- Fills the corner between a generator set's roof and the edge of an inner partition, so that hot radiator air can't return to the engine. There is one corner on each side.
- Datum: the inside corner where the roof's side meets its bottom flange. Sizes run inward and up.
- The roof's inside is 96.2 high. Its bends have inside radii of 2 at the bottom and 20 at the top.
- The partition's side flange stands 36.1 inward and its top is 76.2 up. Its corner has a relief 3.9 square, which runs through the full 35 depth of the flanges. The seal starts 10 from the partition's engine side.
- Above the partition, the roof's 20 thick lining ends 41.1 inward.
- The roof is lowered over the partition, and lifts off for repairs.
- Air at about 75 °C, at about 250 Pa (estimate).
- Make 800 a year.

This corner's gap changes in width on the way up, so the seal copies its outline. It is a profile cut flat from 20 mm acoustic foam and glued into the roof, where it comes and goes with the roof.

- **Against the partition:** it is 37.6 wide in a gap of 36.1. The 1.5 of squeeze takes up errors in the folded sheets.
- **At the partition's corner:** from 72.3 up, the edge slopes inward to 41.1. The slope fills most of the corner's relief, but only over the seal's own 20 of thickness. Alone, it would leave a slit about 8 long and 3 wide between the partition's sheet and the seal, and a little hot air could pass there to the engine. So at assembly the first 15 of the relief from the engine side is filled with silicone sealant, flush with the flanges, and the seal presses on the last 5 of it. The sealant must cure before the roof goes on. Wet sealant would glue the foam to the partition, and the seal would tear when the roof lifts off.
- **Above the partition:** it is 41.1 wide and butts against the end of the roof's lining.
- **Against the roof:** its full height is 96.2, and its outer corners are rounded to 20 and 2 to lie in the bends.

The profile runs straight through the thickness, so one piece turned over fits the other side.

CAD program (FreeCAD, mm):

```python
"""Eaves seal. Fills the roof's edge beside the partition; the origin lies in the corner above the bolting flange."""

import FreeCAD as App
import Part
from FreeCAD import Vector

SKIN, SKIN_R = 1.9, 2
BEND = SKIN + SKIN_R
FOAM = 20
WIDTH = 900
HEIGHT = 1170
HALF = WIDTH / 2
EAVES = 1070
ROOF_R = 20
FLANGE = 35
PARTITION_W = 824

ROOF_LINING_W = WIDTH - 2 * FLANGE - 16
SEAL_SQUEEZE = 1.5  # of the foam between the partition and the canopy

h, gap, beside_lining = HEIGHT - EAVES - 2 * SKIN, HALF - SKIN - PARTITION_W / 2 + SEAL_SQUEEZE, HALF - SKIN - ROOF_LINING_W / 2
# The slope fills most of the partition's corner relief; at assembly, sealant fills the relief's first 15 from the engine side
points = [(0, 0), (gap, 0), (gap, h - FOAM - BEND), (beside_lining, h - FOAM), (beside_lining, h), (0, h)]
outline = Part.makePolygon([Vector(x, y, 0) for x, y in points + points[:1]])
part = Part.Face(outline).extrude(Vector(0, 0, FOAM))
for y, radius in ((h, ROOF_R), (0, SKIN_R)):
    corner = Vector(0, y, FOAM / 2)
    part = part.makeFillet(radius, [e for e in part.Edges if e.CenterOfMass.distanceToPoint(corner) < 0.001])

result = part
Part.show(result)
```
